An arm plate of our gripper pulls on a joint pad that sits on its face, and the plate is weakest just behind the pad. Design a piece that leads part of the pull past that spot.

Datum: the pad's rear face and the plate's outer face. The plate is 6 mm thick and pulls with up to 48 kN. It is 60 mm wide at the pad and widens to 114 mm from 17.5 mm behind it. The pad is steel and 69 mm wide. At its rear face only the outer 31 mm reach down to the plate, 26 mm high, with the outer top edge bevelled by 9 mm. Assume that half the pull goes through your piece. The load comes and goes with every grip, so avoid abrupt ends. There is open air above. We build 1,600 a year.

With 24 kN to carry under repeated load, the joints matter more than the bar. I use a bar 18 mm wide and 16 mm high: 24,000 / 288 = 83 MPa.

It butts against the pad's rear face. A 14 mm bevel under the front end leaves a 2 mm nose at the top, so the butt weld can be laid from below, before bar and pad go on to the plate, and fill the whole section. A run from above then seals the nose, so that no unfused root is left there, and the weld is ground flush below, so that the bar lies flat on the plate. A fillet weld there would leave an unfused gap across the pull.

The bar runs 160 mm along the plate, well past the point where the plate has widened, and is fillet welded to it. Over its last 51 mm it tapers from 16 to 5 mm, so the load passes into the plate gradually.

The side view holds the taper and the bevel, so one laser cut in 18 mm S355 plate makes it complete.

CAD program (build123d, mm):

```python
"""Strap, drawn on its side: x runs back from the pad's rear face, y up from the plate's outer face, z across."""

from build123d import *

STRAP_T = 18
STRAP_BEVEL = 14  # under its front end, filled by the butt weld to the pad
STRAP = [(STRAP_BEVEL, 0), (160, 0), (160, 5), (109, 16), (0, 16), (0, STRAP_BEVEL)]


def outline(corners, plane=Plane.XY):
    """A polygon whose corners (u, v, radius) are rounded."""
    wire = Wire.make_polygon([c[:2] for c in corners])
    face = Face(wire)
    for u, v, *radius in corners:
        if radius and radius[0]:
            face = face.fillet_2d(radius[0], [face.vertices().sort_by_distance((u, v, 0))[0]])
    return plane * (face if face.normal_at().Z > 0 else -face)


with BuildPart() as strap:
    extrude(outline(STRAP), STRAP_T)

result = strap.part
```
